Two legs carry a 23 g walking toy, one each side, moving half a turn apart. One design should serve both sides. Distances sideways count from the toy's middle plane.

- Crank axis: 16.8 mm above the floor. A 5.2 mm round journal, 1.35 mm off that axis, moves the leg.
- Guide: a fixed 3.1 mm sleeve, 16.9 mm above the crank axis.
- The leg runs between faces at 5.9 and 6.6 mm.
- A 1.5 mm shaft crosses its plane 8.15 mm above the crank axis and 0.57 mm ahead.
- The belly opening, 8 mm up, is 12 mm long and 1.8 mm wide.
- The toy must balance on either foot alone; its centre of mass lies 0.3 mm to one side of the middle. The feet must not collide.
- Feet may reach 20 mm out.
- Held feet can put 9 N on the journal.
- Dry rooms; 100,000 a year.

At 100,000 a year a progressive die pays, so leg and foot are one blank of 0.5 mm S355 with a single bend of 0.8 mm inside radius. The leg is cut from between the foot's two prongs and bent up there.

To balance, the prongs at toe and heel reach 2.5 mm past the middle, which leaves 2.2 mm beyond the centre of mass. The feet tilt as they swing, and the prongs pass each other's height while the feet are about 4 mm apart fore and aft, so prongs 3.3 mm wide clear each other by about 0.7 mm. The 22.5 mm foot is symmetric fore and aft, so the piece turned half round fits the other side.

The eye is 5.4 mm. The leg widens there to 11.4 mm, which leaves 3 mm of steel each side, as much as in the 6 mm shank. The slot measures 3.3 × 6.2 mm; the sleeve travels 1.35 mm each way and keeps 0.2 mm at both ends. A 5.2 mm square window clears the crossing shaft by about 0.5 mm.

The part in CadQuery (millimetres):

```python
"""Leg. Origin in the eye, Z outward. Turned half round, the same piece serves the other side."""

import math
import cadquery as cq


def polar(radius, angle, centre=(0, 0)):
    return centre[0] + radius * math.cos(math.radians(angle)), centre[1] + radius * math.sin(math.radians(angle))


MAIN_MODULE = 0.4
SPREAD = 0.43
WHEEL_TEETH, PINION_TEETH = 32, 8  # the gears that set the crossing shaft, the arbor, at its distance from the crank
CRANK_AT, GUIDE_AT, THROW = (0, 16.8), (0, 33.7), 1.35  # a step of 5.2 and a lift of 2.7
TO_ARBOR = 86
CENTRES = (WHEEL_TEETH + PINION_TEETH) / 2 + SPREAD
ARBOR_AT = polar(MAIN_MODULE * CENTRES, TO_ARBOR, CRANK_AT)
PUNCHED_PLAY = 0.2
LEG_PLAY = 0.1
CASE_SIDE = 5.6
PAD_H = 0.3
LEG_T, LEG_W, BEND_R = 0.5, 6, 0.8
FOOT_L, FOOT_OUT, FOOT_R, PRONG_ROOT, PRONG_TIP, PRONG_R = 22.5, 13.5, 1.5, 4.4, 3.3, 0.8  # tips slimmed to pass each other
PRONG_PAST = 2.5  # the prongs reach past the middle, so that heel and toe land under the centre of mass
EYE_AT, EYE_W, EYE_FLAT, THIGH_W, THIGH_DROP, THIGH_TOP, THIGH_R = 15.5, 11.4, 5, 8.6, 6.2, 21.5, 3.8  # as much steel beside the eye as in the shank
THIGH_CORNERS = [(LEG_W / 2, -THIGH_DROP, 2), (EYE_W / 2, -EYE_FLAT / 2, 3), (EYE_W / 2, EYE_FLAT / 2, 3), (THIGH_W / 2, THIGH_TOP, THIGH_R)]  # x, y and radius
WINDOW_W, WINDOW_H, WINDOW_R = 5.2, 5.2, 1  # clears the arbor
PAD_PLANE = CASE_SIDE + PAD_H
LEG_PLANE = PAD_PLANE + LEG_PLAY
WINDOW_AT, SLOT_AT = ARBOR_AT[1] - CRANK_AT[1], GUIDE_AT[1] - CRANK_AT[1]
JOURNAL_D = 5.2
SLEEVE_D = 3.1

bend_top, notch = LEG_T + BEND_R - EYE_AT, LEG_T + BEND_R
outer, inner, overlap_end = FOOT_OUT - LEG_PLANE, -LEG_PLANE - PRONG_PAST, PRONG_PAST - LEG_PLANE

side = [(LEG_W / 2, bend_top), *[corner[:2] for corner in THIGH_CORNERS]]
outline = cq.Sketch().polygon([*side, *[(-x, y) for x, y in reversed(side)], side[0]])
for x, y, radius in THIGH_CORNERS:
    corners = cq.selectors.BoxSelector((-x - 0.01, y - 0.01, -1), (x + 0.01, y + 0.01, 1))
    outline = outline.reset().vertices(corners).fillet(radius)
outline.reset()

window = (
    cq.Workplane("XY", origin=(0, WINDOW_AT, 0))
    .rect(WINDOW_W, WINDOW_H)
    .extrude(LEG_T)
    .edges("|Z").fillet(WINDOW_R)
)
upright = (
    cq.Workplane("XY")
    .placeSketch(outline)
    .extrude(LEG_T)
    .cut(window)
    .pushPoints([(0, 0)])
    .circle((JOURNAL_D + PUNCHED_PLAY) / 2)
    .cutThruAll()
    .pushPoints([(0, SLOT_AT)])
    .slot2D(2 * THROW + PUNCHED_PLAY + SLEEVE_D + PUNCHED_PLAY, SLEEVE_D + PUNCHED_PLAY, 90)
    .cutThruAll()
)

bend_centre = (bend_top, notch)
bend = (
    cq.Workplane("YZ")
    .moveTo(bend_top, 0)
    .threePointArc(polar(notch, 225, bend_centre), (-EYE_AT, notch))
    .lineTo(LEG_T - EYE_AT, notch)
    .threePointArc(polar(BEND_R, 225, bend_centre), (bend_top, LEG_T))
    .close()
    .extrude(LEG_W / 2, both=True)
)

half_sole = [
    (FOOT_L / 2, outer),
    (FOOT_L / 2, inner),
    (FOOT_L / 2 - PRONG_TIP, inner),
    (FOOT_L / 2 - PRONG_TIP, overlap_end),
    (FOOT_L / 2 - PRONG_ROOT, notch),
]
sole = (
    cq.Workplane("XZ", origin=(0, -EYE_AT, 0))
    .polyline(half_sole + [(-x, y) for x, y in reversed(half_sole)])
    .close()
    .extrude(-LEG_T)
    .edges("|Y and <Z").fillet(PRONG_R)
    .edges("|Y and >Z").fillet(FOOT_R)
    .edges("|Y").filter(lambda e: abs(e.Center().z - notch) < 1e-3).fillet(LEG_T)
)

result = upright.union(bend).union(sole)
```
